- Closes the rear of an air nailer's hollow handle, takes the hose and carries the magazine's middle.
- Datum: handle axis at the housing's end face; x rearward, z up.
- Housing: 32 mm bore from x -28 to -17.4, then a lead-in that opens to 33.4 mm at x -15.2 and 34 mm at x 0. The joint is upright at x 0 up to z -8, then slants forward to x -17.5 at z 23. M5 threads at y ±20.3, z -6.3, from x -2 to -13, for 25 mm screws.
- Air: 8.3 bar, through a male 1/4 NPT plug; the hose tugs at it.
- Magazine: 20.6 mm wide, centred, passing beneath. Its top edge rises rearward at 30° through x 16.8, z -11. An M6 bolt joins it at x 16.8, z -35.4, on its side face y 10.3.
- Outdoors. 8,000 a year.

Air pushes the plug out with 804 mm² × 0.83 MPa = 667 N, which two M5 screws hold easily. Shape is the harder part: spigot, hose boss and magazine lug in one piece. I die cast it in A380 and powder coat it.

The spigot reaches 25 mm into the handle. One O-ring of 2 mm cord sits in a milled groove with a 28.8 mm root, which leaves 1.6 mm for it, a squeeze of 20%. The screw heads seat 13.3 mm behind the joint, so the screws reach 11.7 mm into the housing. Its threads begin 2 mm in, so 9.7 mm engages.

The inlet slopes at 30°, parallel to the magazine and 20 mm above it, so the hose coupling runs clear. Its thread is straight, 1/4-18 NPSC; the tapered plug wedges in it with sealant. A lug 7 mm thick hangs down beside the magazine for the bolt. Cored pockets keep the walls even.

CAD program (FreeCAD, mm):

```python
"""End plug, in the nailer's layout frame: the brief's datum lies at x 191, z 226."""

from math import cos, radians, sin, tan
import FreeCAD as App
import Part
from FreeCAD import Vector

SIDES = (-1, 1)
HANDLE_Z = 226
HANDLE_END = 191
PLUG_BORE = 32
PLUG_GROOVE_X = 170.5
PLUG_SCREWS, PLUG_SEAT = [(s * 20.3, 219.7) for s in SIDES], 204.3
INLET, INLET_THREAD = Vector(206.6, 0, 237.4), 13.5
ANGLE = 30
MAG_Z = 95
MAG_Y = 10.3
CHANNEL_DEPTH = 21.1
HANDLE_BOLT = 207.8
LUG_T = 7
COS, SIN = cos(radians(ANGLE)), sin(radians(ANGLE))
HEEL = [(174.5, 192, 246.7, 25.5, 1.7, 2.1), (208, 200, 244.6, 25.5, 2.3, 2.1)]
SEAM = [(173.5, 249), (HANDLE_END, 218), (HANDLE_END, 180)]


def mag(x, depth):
    """The layout point at x that lies so deep under the magazine's top edge."""
    return x, MAG_Z + (x * SIN - depth) / COS


def outline(points, y, inset=0):
    """A wire at y through (x, z) corners, moved in by the inset; a third number rounds that corner."""
    corners = [Vector(p[0], y, p[1]) for p in points]
    spots = []
    for i, p in enumerate(points):
        back = (corners[i - 1] - corners[i]).normalize()
        on = (corners[(i + 1) % len(corners)] - corners[i]).normalize()
        middle = (back + on).normalize()
        half = back.getAngle(on) / 2
        corner = corners[i] + middle * (inset / sin(half))
        if len(p) > 2:
            r = p[2] - inset
            reach = r / tan(half)
            spots.append([corner + back * reach, corner + middle * (r / sin(half) - r), corner + on * reach])
        else:
            spots.append([corner])
    edges = []
    for last, spot in zip(spots[-1:] + spots, spots):
        edges.append(Part.LineSegment(last[-1], spot[0]).toShape())
        if len(spot) > 1:
            edges.append(Part.Arc(*spot).toShape())
    return Part.Wire(edges)


def slab(points, y0, y1, taper=0):
    """A side outline (x, z), true at y0 and narrowing by the draft."""
    if taper:
        inset = abs(y1 - y0) * tan(radians(taper))
        return Part.makeLoft([outline(points, y0), outline(points, y1, inset)], True, True)
    return Part.Face(outline(points, y0)).extrude(Vector(0, y1 - y0, 0))


def both(points, half, taper=1):
    """A side outline drafted both ways from the middle plane."""
    near = slab(points, 0, -half, taper)
    return near.fuse(near.mirror(Vector(0, 0, 0), Vector(0, 1, 0)))


def rod(start, end, d, d_end=None):
    start = Vector(start)
    way = Vector(end) - start
    if d_end:
        return Part.makeCone(d / 2, d_end / 2, way.Length, start, way)
    return Part.makeCylinder(d / 2, way.Length, start, way)


def spline(points, first, last):
    """A cubic spline through seven evenly timed points, with these end tangents."""
    poles = [points[0], points[0] + first * (1 / 3), *points[1:-1], points[-1] - last * (1 / 3), points[-1]]
    # Settle the inner poles until the curve meets the points
    for _ in range(40):
        poles[2] = (points[1] * 12 - poles[1] * 3 - poles[3] * 2) * (1 / 7)
        for i in (3, 4, 5):
            poles[i] = (points[i - 1] * 6 - poles[i - 1] - poles[i + 1]) * 0.25
        poles[6] = (points[5] * 12 - poles[7] * 3 - poles[5] * 2) * (1 / 7)
    curve = Part.BSplineCurve()
    curve.buildFromPolesMultsKnots(poles, [4, 1, 1, 1, 1, 1, 4], [0.0, 1.0, 2.0, 3.0, 4.0, 5.0, 6.0], False, 3)
    return curve.toShape()


def section(row):
    """A smooth oval round the handle's axis."""
    at, low, high, half, *fullness = row
    points = []
    for step in range(24):
        c, s = -sin(radians(15 * step)), cos(radians(15 * step))
        n = fullness[c > 0]
        r = (abs(c) ** n + abs(s) ** n) ** (-1 / n)
        z = HANDLE_Z + r * c * (high - HANDLE_Z if c > 0 else HANDLE_Z - low)
        points.append(Vector(at, r * s * half, z))
    ways = [(points[(i + 1) % 24] - points[i - 1]) * 0.5 for i in range(24)]
    return Part.Wire([
        spline([points[i % 24] for i in range(a, a + 7)], ways[a], ways[(a + 6) % 24])
        for a in (2, 8, 14, 20)
    ])


def under_handle(parting=0):
    """Room for the magazine under the handle's heel, drafted away from the parting."""
    near = slab([mag(150, -0.9), mag(240, -0.9), (240, 160), (150, 160)], parting - 38, parting, 1)
    return near.fuse(near.mirror(Vector(0, parting, 0), Vector(0, 1, 0)))


def beyond_seam():
    return slab([*SEAM, (240, 180), (240, 249)], -30, 30)


INLET_WAY = Vector(COS, 0, SIN)
PLUG_LUG = [(191.5, 210), (201, 215), (216, 202.6, 8), (216, 182.6, 7), (200, 182.6, 7), (191.5, 200, 5)]
PLUG_NOSE, PLUG_GROOVE = 166, (28.8, 2.7)


def plug_outside():
    y, z = PLUG_SCREWS[1]
    dome = both([(180, 242.7), (203.5, 242.7, 8), (213.3, 226, 9), (199, 205), (180, 205)], 14.5, 3)
    rim = [
        e for e in dome.Edges
        if abs(e.CenterOfMass.y) > 14 and e.CenterOfMass.z > 207 and e.CenterOfMass.x > 185
    ]
    dome = dome.makeFillet(4, rim)
    inlet = rod(INLET - INLET_WAY * 14, INLET, 19).common(
        both([(170, 262), (192.4, 262), (220.8, 212.8), (170, 200)], 10, 1.5)
    )
    shape = (
        Part.makeLoft([section(row) for row in HEEL], True)
        .common(both([(160, 255), (182, 255), (PLUG_SEAT, 216.4), (PLUG_SEAT, 190), (160, 190)], 30, 1))
        .fuse(dome)
        .fuse(inlet)
    )
    # Bosses for the two screws
    for at in PLUG_SCREWS:
        shape = shape.fuse(rod((HANDLE_END - 4, *at), (PLUG_SEAT, *at), 10))
    x0, x1 = HANDLE_END - 4, PLUG_SEAT + 0.4
    shape = shape.fuse(both([(x0, z - 5.3), (x1, z - 5.3), (x1, z + 5.3), (x0, z + 5.3)], y, 0.8))
    shape = shape.cut(under_handle(MAG_Y))
    for at in PLUG_SCREWS:
        shape = shape.cut(rod((PLUG_SEAT, *at), (240, *at), 10.2, 11.5))
    # Lug beside the magazine
    x, z = mag(HANDLE_BOLT, CHANNEL_DEPTH)
    return (
        shape.fuse(slab(PLUG_LUG, MAG_Y, MAG_Y + LUG_T, 2))
        .cut(rod((x, MAG_Y, z), (x, MAG_Y + LUG_T, z), 6.4, 6.8))
        .common(beyond_seam())
        .fuse(rod((PLUG_NOSE, 0, HANDLE_Z), (HANDLE_END + 1, 0, HANDLE_Z), PLUG_BORE - 0.3, PLUG_BORE + 0.25))  # spigot
    )


def plug_core():
    core = rod((PLUG_NOSE, 0, HANDLE_Z), (207, 0, HANDLE_Z), 24.8, 23).common(
        slab([(160, 205), (160, 245), (191, 245), (205.7, 219.5), (199, 213), (199, 205)], -20, 20)
    )
    for at in PLUG_SCREWS:
        core = core.fuse(rod((185, *at), (PLUG_SEAT, *at), 6.1, 5.5))
    for x, y, z, d in ((188, 15.4, 236.9, 3.8), (192.5, 19.8, 229.5, 4.6), (195.5, 14.4, 213, 3.8)):
        for s in SIDES:
            core = core.fuse(rod((178, s * y, z), (x, s * y, z), d + 0.8, d))
    return core


root, width = PLUG_GROOVE
start = Vector(PLUG_GROOVE_X - width / 2, 0, HANDLE_Z)
end = start + Vector(width, 0, 0)
groove = rod(start, end, PLUG_BORE + 1).cut(rod(start, end, root))
plug = (
    plug_outside()
    .cut(plug_core())
    .cut(groove)
    .cut(rod(INLET + INLET_WAY, INLET - INLET_WAY * 13, INLET_THREAD))
    .removeSplitter()
)

result = plug
Part.show(result)
```
